Hold a small upright air cylinder in front of a performer's brow. Datum is the centre of the helmet's dome, a 1.2 mm stainless 304 ellipsoid with outside half axes of 87 mm across, 100 mm fore and aft and 92 mm up.

The cylinder's mounting face is 5 mm above the datum and its axis 130 mm in front, on the centre plane. For wearing it must slide 13 mm back. Its M8 x 1 neck, 8 mm long, points down and takes a nut 13 mm across flats and 4 mm high; its body, 15 mm across, rises above the face. A 5 mm tube edges the dome, centred 96 mm in front and 25 mm up; don't touch it. The cylinder pulls its mounting down with up to 12.7 N, and pushes it up with up to 20.4 N if its tool is blocked. One is needed, to be polished.

The mounting face lies below the dome's edge and in front of it, so the bracket has to climb past the edge tube before it can reach the dome. One strip of 3 mm 304, laser-cut and bent twice, does this and welds to the dome. With the 4 mm nut it fits the 8 mm neck.

The pad is 24 mm across, with a slot 8.6 mm wide that gives the 13 mm of travel. The strip then turns straight up, about 1 mm in front of the edge tube, and leans back by 32 degrees to lie along the dome. Where it leans over the tube it clears it by only 0.4 mm, so check that gap with the pins in, before welding.

The tail is 16 mm wide. At the dome, 42 mm behind the cylinder, two 3 mm holes take locating pins and are then plug-welded. Even if the plugs carry nothing, the stress there is 20.4 x 42/15 = 57 MPa.

The part in build123d (millimetres):

```python
"""Nose bracket.

The origin is on the cylinder's axis at the pad's underside, 130 in front of the dome's centre and 2 above it; x runs back, z up.
The CROWN and NOSE places count from a point 3 behind the dome's centre and 45 below it, with y running back.
"""

import math
from build123d import *

SIDES = (-1, 1)
CROWN_Y, CROWN_Z = -3, 45  # centre of the dome
SHELL = (87, 100, 92)  # half breadth, half length, height above the centre
PLATE_T = 3
PLATE_BEND_R = 3
WELD_GAP = 0.02
NECK_HOLE = 8.6
NOSE_Y = -133
NOSE_Z = 50
NOSE_PAD_D, NOSE_TAIL_W, NOSE_FLAT, NOSE_SLOPE, NOSE_LAP = 24, 16, 24, 58, 6
NOSE_SLOT = 13  # the cylinder slides back in it for wearing
NOSE_PIN_D, NOSE_PIN_Y = 3, 4  # two holes through tail and shell take locating pins, and are then plug-welded
UP = (Align.CENTER, Align.CENTER, Align.MIN)


def sin(degrees):
    return math.sin(math.radians(degrees))


def cos(degrees):
    return math.cos(math.radians(degrees))


def facing(at, along):
    return Plane(origin=at, z_dir=along).location


def bent_path(corners, radius):
    with BuildLine() as line:
        FilletPolyline(*corners, radius=radius)
    return line.wire()


def nose_way():
    """The middle of the bracket seen from the side: back from the cylinder, up before the rim, and on to lap on the dome."""
    normal = Vector(0, -sin(NOSE_SLOPE), cos(NOSE_SLOPE))
    reach = math.hypot(SHELL[1] * normal.Y, SHELL[2] * normal.Z)
    touch = Vector(0, CROWN_Y + SHELL[1] ** 2 * normal.Y / reach, CROWN_Z + SHELL[2] ** 2 * normal.Z / reach) + normal * (WELD_GAP + PLATE_T / 2)
    touch, slope = Vector(touch.Y - NOSE_Y, 0, touch.Z - NOSE_Z + PLATE_T), Vector(cos(NOSE_SLOPE), 0, sin(NOSE_SLOPE))
    riser = NOSE_FLAT + PLATE_BEND_R + PLATE_T / 2
    return [Vector(0, 0, PLATE_T / 2), Vector(riser, 0, PLATE_T / 2), touch - slope * ((touch.X - riser) / slope.X), touch + slope * NOSE_LAP]


def nose_pins():
    """In the middle of the tail where it touches the dome, z outward."""
    touch = nose_way()[-1] - Vector(cos(NOSE_SLOPE), 0, sin(NOSE_SLOPE)) * NOSE_LAP
    return [facing(touch + Vector(0, side * NOSE_PIN_Y), (-sin(NOSE_SLOPE), 0, cos(NOSE_SLOPE))) for side in SIDES]


def nose_slot():
    with BuildSketch() as slot:
        with Locations((NOSE_SLOT / 2, 0)):
            SlotCenterToCenter(NOSE_SLOT, NECK_HOLE)
    return slot.sketch


path, slot = bent_path(nose_way(), PLATE_BEND_R + PLATE_T / 2), nose_slot()
with BuildPart() as part:
    with BuildSketch(Plane.YZ):
        Rectangle(NOSE_TAIL_W, PLATE_T, align=(Align.CENTER, Align.MIN))
    sweep(path=path)
    Cylinder(NOSE_PAD_D / 2, PLATE_T, align=UP)
    extrude(slot, amount=PLATE_T, mode=Mode.SUBTRACT)
    with Locations(*nose_pins()):
        Cylinder(NOSE_PIN_D / 2, PLATE_T + 1, mode=Mode.SUBTRACT)

result = part.part
```
